This short member belongs to the welded corner frame of a farm robot. Through its upper end passes the bolt that fastens the corner to the robot's side.

- It grows from a 34.9 mm round tube; the two axes meet at 38 degrees. That crossing is the datum.
- The bolt is M8, square to the plane of both tubes, 100 mm along this member's axis. It runs in a 12.7 mm steel spacer that passes right through the member.
- Two parallel plates, 34.9 mm apart inside, run past both sides and are welded to it. The same bolt goes through them.
- Load at the bolt: 1.45 kN in the frame's plane, square to the member, in either direction.
- The upper end faces the rain and takes a plug 5 mm deep. Nothing, the plug's head included, may pass 118 mm: from 119.5 mm on, the lower eye of the shock absorber is in the way.

Yearly need: 80.

To touch both plates along its length the member has to be 34.9 mm wide, so it is 34.925 mm round tube with a 1.5 mm wall, in weldable S235.

Taken as a cantilever without help from the plates, it sees 1.45 kN x 100 mm = 145 N m. On 1,260 mm³ that is 115 MPa, about half the yield strength.

The foot meets a tube of its own diameter at a shallow 38 degrees. It is sawn on the slant first, which leaves the cope little to remove, and then coped to fit.

A 13 mm cross hole at 100 mm lets the 12.7 mm spacer through with 0.3 mm to spare. The bolt's squeeze then goes from plate to plate through the spacer and not into the thin wall. The tube ends at 112 mm, so a 5 mm plug stops just short of the spacer.

The part in CadQuery (millimetres):

```python
"""Down tube."""

from math import cos, radians, sin
import cadquery as cq

SEAT_ANGLE = 70
SEAT_D = 34.925
FRAME_WALL = 1.5
DOWN_ANGLE = 108
DOWN_L = 112
DOWN_BOLT = 100
FRAME_SPACER_HOLE = 13
EAR_TRIM = 5  # a coped end stops this far short of the axis that it meets
DOWN_COPE = 180 + SEAT_ANGLE - DOWN_ANGLE


def cope(tube, host_d, angle):
    """Fits the near end of a tube along x to a tube whose axis crosses it at the origin, at angle in the xz plane."""
    axis = cq.Vector(cos(radians(angle)), 0, sin(radians(angle)))
    normal = cq.Vector(sin(radians(angle)), 0, -cos(radians(angle)))
    ears = (
        cq.Workplane(cq.Plane(origin=normal * EAR_TRIM, xDir=(0, 1, 0), normal=normal))
        .rect(6 * host_d, 6 * host_d)
        .extrude(-3 * host_d)
    )
    host = (
        cq.Workplane(cq.Plane(origin=(0, 0, 0), xDir=normal * -1, normal=axis))
        .circle(host_d / 2)
        .extrude(3 * host_d, both=True)
    )
    return tube.cut(ears).cut(host)


tube = (
    cq.Workplane("YZ")
    .workplane(offset=-SEAT_D)
    .circle(SEAT_D / 2)
    .circle(SEAT_D / 2 - FRAME_WALL)
    .extrude(DOWN_L + SEAT_D)
)
tube = cope(tube, SEAT_D, DOWN_COPE)
bolt_hole = (
    cq.Workplane("XZ")
    .center(DOWN_BOLT, 0)
    .circle(FRAME_SPACER_HOLE / 2)
    .extrude(SEAT_D, both=True)
)

result = tube.cut(bolt_hole)
```
